- Takes the screw lock of an electrical cabinet's door on a stone saw.
- Datum: the lock's axis, at the back of the cabinet's front lip.
- The lip is 1.9 mm sheet. Its free edge is 28 mm from the axis, and the cabinet's side wall is 48 mm from it, on the same side.
- The lock has an M8 thread that reaches 10 mm behind the datum. Its 12 mm shoulder must stop exactly at the datum, because that sets how far the door's seal is squeezed.
- Pull from door and seal: 200 N.
- Inside the cabinet it is dry.
- 80 a year.

The lock's shoulder lands on this part, so its front face has to lie in one plane with the back of the lip. A flat tab welded behind the lip does that without any fitting.

I cut it by laser from 9.53 mm S235. The thickness comes from the thread: it gives M8 more than one diameter of engagement and uses nearly all of the screw's 10 mm. Bending of the tab is slight: if only 30 mm of its length carried the pull, it would be 200 x 28 / (30 x 9.53² / 6) = 12 MPa at the lip's edge. Tightening the lock harder only clamps the tab between shoulder and thread; it does not bend it.

The lip is the weak spot, and it sets the tab's length. At the side wall the pull bends the sheet with 200 x 48 = 9600 N mm. Over a tab 30 mm long that would be 9600 / (30 x 1.9² / 6) = 532 MPa, and soft sheet steel yields at 140 to 280 MPa: the lip could stay bent and let the seal go slack. So the tab runs 140 mm along the lip, which then sees 9600 / (140 x 1.9² / 6) = 114 MPa. It reaches 40 mm from the lock's axis toward the nearer of the cabinet's roof and floor, and 100 mm the other way. The same piece serves the lower and the upper lock; for the upper one it is turned over.

A row of plug welds through the lip, ground flush under the seal, holds the tab over that whole length. I ask the designer of the cabinet's shell for their holes: seven of 6 mm at each lock, 20 mm apart, in a line 9 mm from the side wall. They run from 30 mm beside the lock's axis, on the tab's short side, to 90 mm on its long side.

The tab is 59 x 140 mm. It overlaps the lip by 16 mm for the weld and stops 4 mm before the side wall. The thread is the only hole.

CAD program (CadQuery, mm):

```python
"""Lock tab. ."""

import cadquery as cq

T10 = 9.53
CAB_Y = (-640, 40)
LOCK_Y = -590
TAB_Z = (-40, 100)  # along the lip, to spread the pull; the short end points to the nearer of roof and floor

TAB_Y = (CAB_Y[0] + 6 - LOCK_Y, 15)

result = (
    cq.Workplane("YZ")
    .moveTo(sum(TAB_Y) / 2, sum(TAB_Z) / 2)
    .rect(TAB_Y[1] - TAB_Y[0], TAB_Z[1] - TAB_Z[0])
    .moveTo(0, 0)
    .circle(8 / 2)
    .extrude(-T10)
)
```
